Design the pinion that turns a welding arm through a ring gear of 85 teeth, module 0.7 and 20° pressure angle, at a 5:1 reduction and 35.8 mm between centres. All positions are from the gearmotor's face. Its 6 mm shaft is 11 mm long, with a 2 mm cross hole at 6.5 mm; a pilot stands 1.5 mm high. Two needle bearings for a 10 mm journal lie side by side from 11.5 to 31.5 mm, in a housing that ends at 32.5 mm. The ring gear's teeth lie from 37 to 49 mm. The pinion carries 4 N m in work and 6 N m when the arm is driven onto its stop. It runs greased at up to 5 rev/min, and 12 are made a year.

Five to one on 85 teeth gives 17 teeth, about the fewest that a standard 20° hob cuts without undercut. The teeth are 14 mm wide, so they cover the ring gear's 12 mm with 1 mm to spare at each side.

At 6 N m the tooth force is 6 / 0.00595 = 1,008 N, about 400 MPa at the tooth root. The needles also run directly on the journal. Both ask for a hard surface over a tough core, so I use 16MnCr5, hobbed and case hardened, with the journal ground.

The 10 mm journal starts 2.5 mm from the motor's face, clear of the pilot, and ends at 33.5 mm. The radial load of 1,073 N acts 16.5 mm ahead of the front bearing's middle. Round the 6.03 mm bore that gives 208 MPa. A 2 mm cross pin drives the pinion; at 6 N m it shears at 1,000 N / 3.14 mm² = 318 MPa, so it must be a hardened dowel.

CAD program (build123d, mm):

```python
"""Rotation pinion. Its axis runs along x; the gearmotor's face lies at x = -233, and the ring gear toward +x."""

import math
from build123d import *

TIGHT = 0.02
RING_MODULE = 0.7
PINION_TEETH = 17
RING_X = (-196, -184)
PINION_PIN_X = -226.5
NEEDLE_BEARING = (10, 14, 10)
BACKLASH = 0.05
ROTATION_MOTOR = (32, 124, 50, 6, 11)
X, Y, Z = Vector(1, 0, 0), Vector(0, 1, 0), Vector(0, 0, 1)
PITCH = {2: 0.4, 2.5: 0.45, 3: 0.5, 4: 0.7, 5: 0.8, 6: 1, 8: 1.25, 10: 1.5}
POINT = 0.5 / math.tan(math.radians(70))
CUT = Mode.SUBTRACT


def cos(degrees):
    return math.cos(math.radians(degrees))


def seats(out, *points):
    """Where holes begin: planes whose z points out of the work."""
    return [Plane(Vector(*p), z_dir=out) for p in points]


def outline(corners, plane=Plane.XY):
    """A sketch through corners (u, v), or (u, v, radius) where they are rounded."""
    with BuildSketch(plane) as sketch:
        Polygon(*[c[:2] for c in corners], align=None)
        for c in corners:
            if len(c) > 2 and c[2]:
                fillet(sketch.vertices().sort_by_distance((*c[:2], 0))[0], c[2])
    return sketch.sketch


def skin(start, steps, edge, side):
    """Corners (place, radius) of steps (diameter, up to) or (diameter, diameter, up to); edges that face an end get a lead-in."""
    points, at = [], start
    for *ds, to in steps:
        points += [p for p in ((at, ds[0] / 2), (to, ds[-1] / 2)) if p not in points[-1:]]
        at = to
    points = points if steps else [(start, 0)]
    out = []
    for k, (z, r) in enumerate(points):
        before, after = points[max(k - 1, 0)], points[min(k + 1, len(points) - 1)]
        rises = before[0] == z and after[1] == r and all(side * (r - p[1]) > 0 for p in points[:k])
        falls = after[0] == z and before[1] == r and all(side * (r - p[1]) > 0 for p in points[k + 1:])
        step, run = (before, after) if rises else (after, before)
        c = min(edge, abs(run[0] - z) / 2.5, abs(step[1] - r) * 0.6 or edge) if r and (rises or falls) else 0
        bevel = [(z, r - side * c), (z + math.copysign(c, run[0] - z), r)]
        out += [(z, r)] if c < 0.15 else bevel if rises else bevel[::-1]
    return out


def turned(along, start, outer, inner=(), edge=0.4, mode=Mode.ADD, at=Location()):
    """Revolves a stepped outside, and a stepped bore, about an axis."""
    end, way = outer[-1][-1], {"X": X, "Y": Y, "Z": Z}[along]
    bore = skin(start, inner, edge, -1) if inner else [(start, 0), (end, 0)]
    side = Y if along == "X" else X
    section = outline(skin(start, outer, edge, 1) + bore[::-1], Plane((0, 0, 0), x_dir=way, z_dir=way.cross(side)))
    revolve(at * section, Axis(at.position, heading(at, way)), mode=mode)


def holes(where, d, depth, kind="drill", sink=0, pitch=0):
    """Holes at seats. kind: drill, flat (flat bottom), ream, seat (flat bottom, to size) or tap. sink: diameter of a 90 degree countersink."""
    r, core = d / 2, (d - (pitch or PITCH.get(d, 0))) / 2
    mouth = [(0, 0.2), (sink / 2 + 0.2, 0.2), (r, r - sink / 2)] if sink else [(0, 0.02), (r, 0.02)]
    if kind == "tap":
        floor = depth + 4 * (r - core)
        bottom = [(r, -depth), (core, -depth), (core, -floor), (0, -floor - 2 * core * POINT)]
    else:
        bottom = [(r, -depth), (0, -depth - (d * POINT if kind == "drill" else 0))]
    tool = Solid.revolve(outline([*mouth, *bottom], Plane.XZ).face(), 360, Axis.Z)
    add([seat.location * tool for seat in where], mode=CUT)


def heading(frame, way):
    """A direction of a frame, as seen from outside it."""
    return (frame * Pos(way)).position - frame.position


def gear(module, teeth):
    """The outline of an involute gear of 20 degrees, with a tooth on x."""
    pitch = module * teeth / 2
    base, tip, root = pitch * cos(20), pitch + module, pitch - 1.25 * module
    involute = lambda r: math.sqrt(max(r / base, 1) ** 2 - 1) - math.acos(min(base / r, 1))
    half = lambda r: math.degrees((math.pi * module / 2 - BACKLASH) / 2 / pitch + involute(pitch) - involute(r))
    low, edges = max(base, root), []
    for k in range(teeth):
        at = lambda r, side, k=k: Vector(r, 0).rotate(Axis.Z, k * 360 / teeth + side * half(r))
        for side in (-1, 1):
            edges.append(Edge.make_three_point_arc(at(low, side), at((low + tip) / 2, side), at(tip, side)))
            edges += [Edge.make_line(at(root, side), at(low, side))] if low > root else []
        edges += [Edge.make_line(at(tip, -1), at(tip, 1)), Edge.make_line(at(root, 1), at(root, -1, k + 1))]
    return Face(Wire(edges))


def rim(module, teeth):
    """The diameter of a gear's body, just under its teeth."""
    return module * (teeth - 3.5)


def toothed(module, teeth, plane, width, twist=0):
    """Sets the teeth on a gear's body; twist is how far a helical tooth goes round."""
    ring = plane * Face(gear(module, teeth).outer_wire(), [Wire.make_circle(rim(module, teeth) / 2 - 0.4)])
    if twist:
        add(Solid.extrude_linear_with_rotation(ring.rotate(Axis(plane.origin, plane.z_dir), -twist / 2), plane.origin, plane.z_dir * width, twist))
    else:
        extrude(ring, width, dir=plane.z_dir)


x = (RING_X[0] - 1, RING_X[1] + 1)
with BuildPart() as part:
    turned("X", PINION_PIN_X - 4, [(NEEDLE_BEARING[0], x[0] - 2.5), (rim(RING_MODULE, PINION_TEETH), x[1])], [(ROTATION_MOTOR[3] + 0.03, x[1])], edge=0.3)
    toothed(RING_MODULE, PINION_TEETH, Plane.YZ.offset(x[0]), x[1] - x[0])
    holes(seats(Z, (PINION_PIN_X, 0, NEEDLE_BEARING[0] / 2)), 2 - TIGHT, 11, "ream")

result = part.part
```
